Load cables enter our indoor switch enclosure from the side, through 3 inch conduit. This part covers the cable window in the side wall and carries the conduit's entry plate. IP20.

All sizes run from the window's centre, on the wall's outer face.
- Window 230 long x 162 high; its rubber trim reaches 6 mm further all round.
- Four M6 clinch nuts in the wall at ±100 along, ±112 up and down.
- The wall ends 142 mm to one side, and a busway recess begins 143 mm to the other. Below there is 121 mm, and above 137 mm up to the cover's rim.
- Entry plate, 144 mm square, on the face away from the wall, centred 6 mm above the window's centre. Four M6 screws hold it, on a 116 mm square, and must go in from outside. It comes blank; the installer cuts a 92 mm conduit hole in it.
- It may stand out by up to 100 mm.

Six cables of 24 mm lean on it while they are pulled in. We need 500 a year.

A shallow pan over the window does the job: 270 x 202 mm and 68 mm deep, in 1.5 mm DC01, laser cut, bent and powder coated. Inside, it clears the trim by 12.5 mm all round.

Lips for the wall screws run only along the two long sides. The ends of the box come within 7 and 8 mm of the wall's end and the recess, which leaves no room for a lip there. Each lip reaches 20 mm out, so the box just fits the 121 mm below the window's centre. The 7 mm holes give the M6 screws some play.

The outer face has a round opening of 120 mm behind the plate, on the plate's centre. The conduit's locknut, about 110 mm across, goes through it with 5 mm to spare all round and seats on the plate. An opening 100 mm square would clear the 92 mm conduit hole by 4 mm a side, but the locknut would catch on its edges. The round one leaves the plate an overlap of 12 mm, and stays clear of the plate's nuts. Those are clinch nuts, in 8.7 mm holes, because 1.5 mm sheet is too thin to tap for M6 and a loose nut would have to be held from inside the enclosure.

The corners are left open as bend reliefs.

The powder coat insulates the box from the wall, and a damaged cable could make it live. So each of the eight wall and plate screws has an externally toothed lock washer under its head. It cuts through the coat of the box or plate, and the screw earths it through the clinch nut. The box's four nuts are pressed into bare sheet, and their threads are masked before coating. The wall's designer is asked to do the same with the four in the wall.

CAD program (OpenSCAD, mm):

```openscad
// Cable box. The origin is on the window's axis, 66.5 mm out from the wall's outer face; y points up and z away from the wall.

$fn = 96;

SHEET = 1.5;
BOX_L = 270;
BOX_H = 202;
BOX_DEEP = 68;
BOX_LIP = 20;
BOX_SCREWS = [for (i = [-1, 1], k = [-1, 1]) [i * 100, k * (BOX_H / 2 + 11)]];
PLATE_PITCH = 116;
PLATE_SCREWS = [for (i = [-1, 1], k = [-1, 1]) [i * PLATE_PITCH / 2, k * PLATE_PITCH / 2 + 6]];
ENTRY_D = 120;
CLEAR_6 = 7;
CLINCH_D = 8.7;
eps = 0.01;

module holes(d, points) {
    for (p = points) translate(p) circle(d = d);
}

// A place on the edge of a flat sheet; its y points off the sheet.
module edge(reach, heading) {
    rotate([0, 0, heading - 90]) translate([0, reach, 0]) children();
}

// Section of a quarter bend about the origin, with ends that run into the flat sheet.
module bend(t, r) {
    polygon(concat(
        [[-eps, r + t]],
        [for (a = [90:-3.75:0]) (r + t) * [cos(a), sin(a)]],
        [[r + t, -eps], [r, -eps]],
        [for (a = [0:3.75:90]) r * [cos(a), sin(a)]],
        [[-eps, r]]
    ));
}

// Bends the sheet at an edge, up (90) or down (-90), and puts its children where the leg begins.
module fold(width, t, r, angle = 90) {
    centre = angle > 0 ? t + r : -r;
    translate([0, 0, centre]) {
        rotate([90, 0, 90]) linear_extrude(width, center = true)
            mirror([0, angle > 0 ? 1 : 0]) bend(t, r);
        rotate([angle, 0, 0]) translate([0, 0, -centre]) children();
    }
}

// A flat leg beyond a bend, with round corners if asked; puts its children at its far edge.
module leg(width, length, t, corner = 0) {
    linear_extrude(t) hull() {
        translate([-width / 2, 0]) square([width, length - corner]);
        if (corner > 0)
            for (i = [-1, 1])
                translate([i * (width / 2 - corner), length - corner]) circle(corner);
    }
    translate([0, length, 0]) children();
}

module drill(d, points, top, depth) {
    for (p = points)
        translate([p[0], p[1], top - depth]) cylinder(d = d, h = depth);
}

// A side of a pan: a relieved bend, and a leg that closes up to its neighbours.
module pan_side(width, deep, angle) { // open reliefs at the corners
    fold(width - 6 * SHEET, SHEET, SHEET, angle)
        leg(width - 2.2 * SHEET, deep, SHEET)
            children();
}

module pan_floor(length, width) {
    square([length - 4 * SHEET, width - 4 * SHEET], center = true);
}

module box() {
    difference() {
        union() {
            linear_extrude(SHEET) difference() {
                pan_floor(BOX_L, BOX_H);
                holes(ENTRY_D, [[0, 6]]); // passes the locknut of 3 inch conduit
                holes(CLINCH_D, PLATE_SCREWS); // nuts are pressed in, and their threads masked, before coating
            }
            for (heading = [0, 180])
                edge(BOX_L / 2 - 2 * SHEET, heading)
                    pan_side(BOX_H, BOX_DEEP - 2 * SHEET, -90);
            for (heading = [90, 270])
                edge(BOX_H / 2 - 2 * SHEET, heading)
                    pan_side(BOX_L, BOX_DEEP - 4 * SHEET, -90)
                        fold(BOX_L - 2.2 * SHEET, SHEET, SHEET)
                            leg(BOX_L - 2.2 * SHEET, BOX_LIP - SHEET, SHEET, corner = 3);
        }
        drill(CLEAR_6, BOX_SCREWS, 0, BOX_DEEP);
    }
}

box();
```
